- Serving tray of a robot waiter. It carries 10 kg and takes a 330 mm platter.
- Datum: the tray's centre, on top of the steel arm that holds it. The arm is flat, 100 mm wide, and runs from front to back under the whole front part and to 152 mm behind the centre.
- The arm has M4 threads 32 mm to each side, 125 mm ahead and behind.
- A silicone mat, 370 mm square with corners of 44 mm radius and 1.5 mm thick, lies loose in the tray and must lie flat.
- Room: 206 mm ahead, but 202 mm at the top tray's rim, where the robot's column leans back; 202 mm behind, 214 mm to each side.
- Spills must stay in. Wiped many times a day, with hot plates on the mat.
- The whole load may stand along one side edge.
- Three per robot: 1500 a year.

The mat sets the floor at about 380 mm square, and the room behind allows 400 mm over the rim. A shallow dish of that size, 1500 times a year, suits vacuum forming in ABS: one cheap tool and no joints for food to collect in.

The rim is 18 mm high, 14 mm of it above the floor to hold a spill, and leans out 23° so that the tray leaves its tool and a cloth reaches the corners. The inner edge is rounded at 4 mm, the plan corners at 58 mm.

The sheet is 4 mm. The four M4 screws are countersunk under the mat, and the countersinks leave 1.6 mm of plastic beneath; a 3 mm sheet would leave 0.6 mm. A spill that creeps under the loose mat would drip through the screws' four 4.5 mm holes, so each screw goes in with a ring of food-safe silicone sealant under its head. What squeezes out is wiped off flush, as the mat must lie flat. With 98 N along a side edge, about 140 mm out from the arm, the floor sees 13.7 Nm / 1067 mm³ ≈ 13 MPa before the rim helps. Sag in that case needs a test.

The model, in CadQuery:

```python
"""Tray."""

import math
import cadquery as cq

WALL = 3  # the robot's other formed shells; here it only sets how deep the bores reach
CLEAR = {3: 3.4, 4: 4.5, 5: 5.5, 6: 6.6, 8: 9}  # ISO 273 clearance holes
SUNK, SINK = {4: 8.96}, 0.15  # ISO 10642 heads, and how far they lie under the face
TRAY_FACE, TRAY_OUT, TRAY_H, TRAY_T, TRAY_R = 380, 400, 18, 4, 58
TRAY_SCREWS = [(x, y) for y in (-125, 125) for x in (32, -32)]  # each goes in with food-safe silicone sealant under its head


def bore(d, sunk, deep=2 * WALL):
    """A cutter for a countersunk hole along -z from the origin."""
    return (
        cq.Workplane("XZ")
        .polyline([
            (0, -deep),
            (d / 2, -deep),
            (d / 2, (d - sunk) / 2 - SINK),
            (sunk / 2, -SINK),
            (sunk / 2, 2),
            (0, 2),
        ])
        .close()
        .revolve(360, (0, 0), (0, 1))
    )


def tray_body(inset=0.0, past=0.0):
    flare = (TRAY_OUT - TRAY_FACE - 2 * TRAY_T) / 2 / (TRAY_H - TRAY_T)
    sections = []
    for z in (inset, TRAY_H + past):
        half = TRAY_OUT / 2 - (TRAY_H - z) * flare - inset * math.hypot(1, flare)
        section = cq.Sketch().rect(2 * half, 2 * half).vertices().fillet(TRAY_R + half - TRAY_OUT / 2)
        sections.append(section.moved(cq.Location((0, 0, z))))
    return (
        cq.Workplane("XY")
        .placeSketch(*sections)
        .loft(ruled=True)
        .faces("<Z")
        .edges()
        .fillet(2 * TRAY_T - inset)
    )


tray = tray_body().cut(tray_body(TRAY_T, 2))
for x, y in TRAY_SCREWS:
    tray = tray.cut(bore(CLEAR[4], SUNK[4]).translate((x, y, TRAY_T)))

result = tray
```
